When the wearer of a portable leg-mounted chair walks, each strut's foot must follow the shoe. This part ties the two together. Datum: its pivot on the strut; x runs to the pivot at the heel. Sizes in mm.

- Strut end: 4 mm rivet in a fork, 9.2 between guide pads that reach 6.5 from the pivot toward the heel, 10.4 above and below them. The fork's stops meet the part's edges 12 above and below the pivot line.
- Heel end: 4 mm rivet at x 132, between cheeks 10.5 apart. The heel clip's flat plate stands 7 beyond that rivet, from 4 above it to 13 below.
- At rest the part rises 12° toward the heel and the clip's plate is upright. From there it turns 70° one way, standing up behind the shoe, and 30° the other; it must stop against the clip at both ends.
- Pull: 40 N in standing, 190 N in a snag.
- Light, since it swings at every step; rain and grit. 60,000 a year.

The pull is small but the part is long and swings with the foot, so it should be light and stiff sideways. A channel, open below, moulded in PA6-GF30 does this: 24 mm high to suit the fork's stops, 10 mm thick, with walls of about 2.5 mm and thin cross ribs.

For the first 11 mm the root is a tongue 8.8 mm thick, which runs between the fork's pads. There the two walls give about 3.8 mm of bearing on the rivet: 190 / (4 × 3.8) = 12.5 MPa in a snag. Both holes are 4.3 mm, so the part turns freely.

The nose is shaped by the clip. Round the heel pivot it stays within 6.7 mm, clear of the plate. A chin below and a brow above meet the plate at 30° and 70°, so no separate stops are needed.

The top steps down by 1.3 mm toward the nose, and the left side has a slot 58 × 9 mm.

The part in CadQuery (millimetres):

```python
"""Shoe link."""

import math
import cadquery as cq

DRAFT = 0.6  # of the mouldings
CORE_DRAFT = 0.5  # of deep cores
PIN_D = 4
PIVOT_PLAY = 0.3
LINK_L, LINK_H, LINK_HALF, LINK_WALL = 132, 24, 5, 2.5
LINK_RISE = 12
HEEL_UP, HEEL_DOWN = 70, 30  # the link's swing about the heel: it stands up behind the shoe when the wearer rises
LINK_RIBS, LINK_RIB = (28, 57.5), 1.2
LINK_NECK, LINK_SHOULDER = 11, 0.6  # its root is a tongue, so long and so much thinner a side
LINK_STEP = (109.5, 1.3)  # its top steps down toward the nose
LINK_SLOT = (61.5, 119.5, 9)  # in its left side: from, to, width
CLIP_FACE = 7
CLIP_TOP = 4


def tan(angle):
    return math.tan(math.radians(angle))


def polar(radius, angle, centre=(0, 0)):
    return (centre[0] + radius * math.cos(math.radians(angle)), centre[1] + radius * math.sin(math.radians(angle)))


def turned(point, angle, origin=(0, 0)):
    """A point of a side view, turned counterclockwise, then moved to origin."""
    return polar(math.hypot(*point), math.degrees(math.atan2(point[1], point[0])) + angle, origin)


def tangents(arcs):
    """The straights that join arcs (x, y, radius; counterclockwise if positive, 0 for a point): start, end and heading of each."""
    out = []
    for (x0, y0, r0), (x1, y1, r1) in zip(arcs, arcs[1:]):
        heading = math.degrees(math.atan2(y1 - y0, x1 - x0) - math.asin((r1 - r0) / math.hypot(x1 - x0, y1 - y0)))
        out.append((polar(r0, heading - 90, (x0, y0)), polar(r1, heading - 90, (x1, y1)), heading))
    return out


def wrap(before, after, radius):
    """The angle through which an arc turns from one heading to the next."""
    return (after - before) % 360 if radius > 0 else -((before - after) % 360)


def round_arcs(arcs):
    """The closed outline that runs round these arcs and points, in the side view."""
    lines = tangents([*arcs, arcs[0]])
    outline = cq.Workplane("XZ").moveTo(*lines[-1][1])
    for (x, y, r), (_, _, before), (start, end, after) in zip(arcs, lines[-1:] + lines, lines):
        if r:
            outline = outline.threePointArc(polar(r, before - 90 + wrap(before, after, r) / 2, (x, y)), start)
        outline = outline.lineTo(*end)
    return outline.close()


def taper_box(x0, x1, half, z0, z1):
    """A core that stands on z0 and narrows upward by the draft."""
    return (
        cq.Workplane("XY", origin=((x0 + x1) / 2, 0, z0))
        .placeSketch(cq.Sketch().rect(x1 - x0, 2 * half).vertices().fillet(1))
        .extrude(z1 - z0, taper=CORE_DRAFT)
    )


def cut_pockets(link):
    top, ceiling = LINK_H / 2, LINK_H / 2 - LINK_WALL
    ends = [-ceiling - LINK_RIB / 2, *LINK_RIBS, LINK_L + 4]
    outline = round_arcs([
        (0, 0, ceiling), (ends[0], -20, 0), (LINK_L + 5, -20, 0), (LINK_L + 5, 1, 0), (LINK_L - 1, 6, 0),
        (LINK_L - 6, ceiling - LINK_STEP[1], 0), (LINK_STEP[0], ceiling - LINK_STEP[1], 0), (LINK_STEP[0] - 5, ceiling, 0),
    ]).extrude(LINK_HALF, both=True)
    for x0, x1 in zip(ends, ends[1:]):
        core = taper_box(x0 + LINK_RIB / 2, x1 - LINK_RIB / 2, LINK_HALF - LINK_WALL + 0.1, -top - 1, top)
        link = link.cut(core.intersect(outline))
    return link


def make_shoe_link():
    """A channel, open below. The heel clip's swing ends on the chin and the brow of its nose."""
    top, lean = LINK_H / 2, LINK_H / 2 * tan(DRAFT)
    down = math.radians(HEEL_DOWN + LINK_RISE)
    chin = (LINK_L + (CLIP_FACE - top * math.sin(down)) / math.cos(down), -top)
    brow = turned((CLIP_FACE, CLIP_TOP), HEEL_UP - LINK_RISE, (LINK_L, 0))

    bar = (
        cq.Workplane("YZ", origin=(-20, 0, 0))
        .polyline([(LINK_HALF, 0), (LINK_HALF - lean, top), (lean - LINK_HALF, top),
                   (-LINK_HALF, 0), (lean - LINK_HALF, -top), (LINK_HALF - lean, -top)])
        .close()
        .extrude(LINK_L + 40)
        .edges("|X and >Z")
        .fillet(2)
    )
    side_view = round_arcs([
        (0, 0, top), (*chin, 0), (LINK_L, 0, CLIP_FACE - 0.3), (*brow, 0), (LINK_L - 7, top - LINK_STEP[1] - 6, 6),
        (LINK_STEP[0] + 1, top - LINK_STEP[1], 0), (LINK_STEP[0], top, 0),
    ]).extrude(LINK_HALF + 1, both=True)
    link = bar.intersect(side_view)

    neck = LINK_HALF - LINK_SHOULDER
    shoulder = (
        cq.Workplane("YZ", origin=(LINK_NECK, 0, 0))
        .polyline([(neck, 0), (neck - lean, -top), (LINK_HALF + 1, -top), (LINK_HALF + 1, top), (neck - lean, top)])
        .close()
        .extrude(-LINK_H - 1)
    )
    link = link.cut(shoulder).cut(shoulder.mirror("XZ"))

    link = cut_pockets(link)

    # the slot widens outward by 1 degree a side
    length, width = LINK_SLOT[1] - LINK_SLOT[0], LINK_SLOT[2]
    flare = 2 * (LINK_HALF + 1) * tan(1)
    slot = (
        cq.Workplane("XZ")
        .center((LINK_SLOT[0] + LINK_SLOT[1]) / 2, 1)
        .slot2D(length, width)
        .workplane(offset=-LINK_HALF - 1)
        .slot2D(length + flare, width + flare)
        .loft(ruled=True)
    )
    pins = (
        cq.Workplane("XZ")
        .pushPoints([(0, 0), (LINK_L, 0)])
        .circle((PIN_D + PIVOT_PLAY) / 2)
        .extrude(30, both=True)
    )
    return link.cut(slot).cut(pins)


result = make_shoe_link()
```
